The case holds two stacked lithium pouch cells, each 31.2 x 62 x 7.3 mm and 34 g, with room to swell by 12%, and an upright 31 x 16 mm circuit board at its nose, and the user slides it into a drone's tail by hand; a flat lid is welded on top. From the tunnel's floor, centreline and front stop, the tunnel is 34.2 mm wide at the floor and 34.6 mm at 17 mm up, its roof is 18.6 mm up, and it widens to 41 mm near the mouth from 7.4 mm up; a 16 mm wide connector enters the nose from 13 mm up, fixed catches face forward at 66.3 mm from the stop and 20.5 mm (20.6 at the top) either side of the centreline, and the body's tail ends at 73.4 mm. It must lock without tools, have a 5 mm power button in its tail 9 mm up, resist flame and work at -10 to 40 °C; 100,000 a year.

Flame resistance and a welded lid lead to PC-ABS in its V0 grade, moulded as an open tray. Side walls of 1.1 mm and a 1 mm floor leave 16.4 mm of depth: 14.6 for the cells and 1.8 to swell into.

The latches are part of the moulding, so there is nothing to assemble. Each is a strip 1.6 mm thick and 9.9 mm high that stands 1.7 mm off the wall. Its hook overlaps the catch by 0.6 mm, and a squeeze of 5 to 6 N at the ribbed end frees it. At the root that bends the plastic by about 1%, which it stands repeatedly.

The nose has a notch for the connector and a chamfer under its edge, so the pack finds the tunnel. Two ribs inside seat the board. The latches draw with the tray; only the 5.2 mm button hole needs a slide.

The part in CadQuery (millimetres):

```python
"""Battery case.

x runs across from the centreline, y to the tail, z up; the tunnel's floor is at z = 23.05 and its front stop at y = -15.9.
"""

from math import radians, tan
import cadquery as cq

WALL = 1.05
DECK = 22
PCB = 0.8
PLUG_Z = 36
PLUG_HALF = 8
PACK_HALF, PACK_WALL, PACK_Y, PACK_Z, PACK_RIM = 17.1, 1.1, -16, DECK + WALL + 0.05, 40.5  # the cells have 1.8, or 12%, to swell into
LEAD_IN = (1, 0.6)  # length and height of the chamfer under the pack's nose
PACK_BOARD_Y = -11.8
LATCH_ROOT = 38.4
LATCH_X = 18.8
LATCH_T = 1.6
LATCH_Z = 30.6
HOOK_Y = 50.2
HOOK = 0.8
LATCH_END = 58.4
GRIP_YS = (53.6, 55.6, 57.6)
BUTTON_Z = 32
Z = cq.Vector(0, 0, 1)


def outline(points, z, r=0):
    wire = cq.Wire.makePolygon([cq.Vector(x, y, z) for x, y in points], close=True)
    if not r:
        return wire
    face = cq.Face.makeFromWires(wire)
    return face.fillet2D(r, face.Vertices()).outerWire()


def inset(points, by):
    """A polygon with each side moved inward."""
    turn = 1 if sum(a[0] * b[1] - b[0] * a[1] for a, b in zip(points, [*points[1:], points[0]])) > 0 else -1
    out = []
    for a, p, b in zip([points[-1], *points], points, [*points[1:], points[0]]):
        m, n = (Z.cross(cq.Vector(*v) - cq.Vector(*u)).normalized() * turn for u, v in ((a, p), (p, b)))
        q = cq.Vector(*p) + (m + n) * (by / (1 + m.dot(n)))
        out.append((q.x, q.y))
    return out


def prism(points, z0, z1, draft, r=0):
    """A polygon drawn from z0 to z1, narrowing by its draft, with corners of radius r."""
    end = inset(points, abs(z1 - z0) * tan(radians(draft)))
    return cq.Workplane(obj=cq.Solid.makeLoft([outline(points, z0, r), outline(end, z1, r)], True))


def rect(u0, u1, v0, v1):
    return [(u0, v0), (u1, v0), (u1, v1), (u0, v1)]


def pack_plan():
    """The case's outline; its tail follows the body's."""
    side = [(PACK_HALF, PACK_Y), (PACK_HALF, 56.5), (10, 57.2)]
    return [*side, (0, 57.5), *((-x, y) for x, y in side[::-1])]


def socket_notch():
    return (
        cq.Workplane("XZ", origin=(0, PACK_Y + 2, 0))
        .polyline([
            (-PLUG_HALF - 0.1, PLUG_Z - 0.1),
            (PLUG_HALF + 0.1, PLUG_Z - 0.1),
            (PLUG_HALF + 0.4, PACK_RIM + 1),
            (-PLUG_HALF - 0.4, PACK_RIM + 1),
        ])
        .close()
        .extrude(3)
    )


def button_hole(length=4):
    return cq.Workplane("XZ", origin=(0, 55.5, BUTTON_Z)).circle(5.2 / 2).extrude(-length)


def nose_lead_in(z, way):
    """The chamfer across the pack's nose, on the face at z that looks up (1) or down (-1)."""
    long, high = LEAD_IN
    return (
        cq.Workplane("YZ")
        .polyline([(PACK_Y - long, z - 2 * way * high), (PACK_Y + 2 * long, z + way * high), (PACK_Y - long, z + way * high)])
        .close()
        .extrude(PACK_HALF + 1, both=True)
    )


case = (
    prism(pack_plan(), PACK_RIM, PACK_Z, 0.5, 1.5)
    .cut(prism(inset(pack_plan(), PACK_WALL), PACK_RIM, PACK_Z + 1, 0.5, 0.6))
    .cut(nose_lead_in(PACK_Z, -1))
)

out = LATCH_X + LATCH_T
grip = [point for y in GRIP_YS for point in ((out, y - 0.8), (out + 0.5, y - 0.3), (out + 0.5, y + 0.3), (out, y + 0.8))]
latch_plan = [(PACK_HALF - 0.5, LATCH_ROOT - 2), (out - 1, LATCH_ROOT - 2), (out, LATCH_ROOT - 1), (out, HOOK_Y - 2.6), (out + HOOK, HOOK_Y - 0.9), (out + HOOK, HOOK_Y), (out, HOOK_Y),
              *grip, (LATCH_X, LATCH_END), (LATCH_X, LATCH_ROOT + 0.5), (LATCH_X - 0.5, LATCH_ROOT), (PACK_HALF - 0.5, LATCH_ROOT)]
latch = prism(latch_plan, PACK_RIM, LATCH_Z, 0.5)
case = case.union(latch).union(latch.mirror("YZ"))

# the board's seat
seat = prism(rect(14, PACK_HALF - 0.6, PACK_BOARD_Y + PCB - 0.1, PACK_BOARD_Y + PCB + 1.2), PACK_Z + 0.5, PACK_Z + 12, 0.5)
case = case.union(seat).union(seat.mirror("YZ"))

result = case.cut(socket_notch()).cut(button_hole())
```
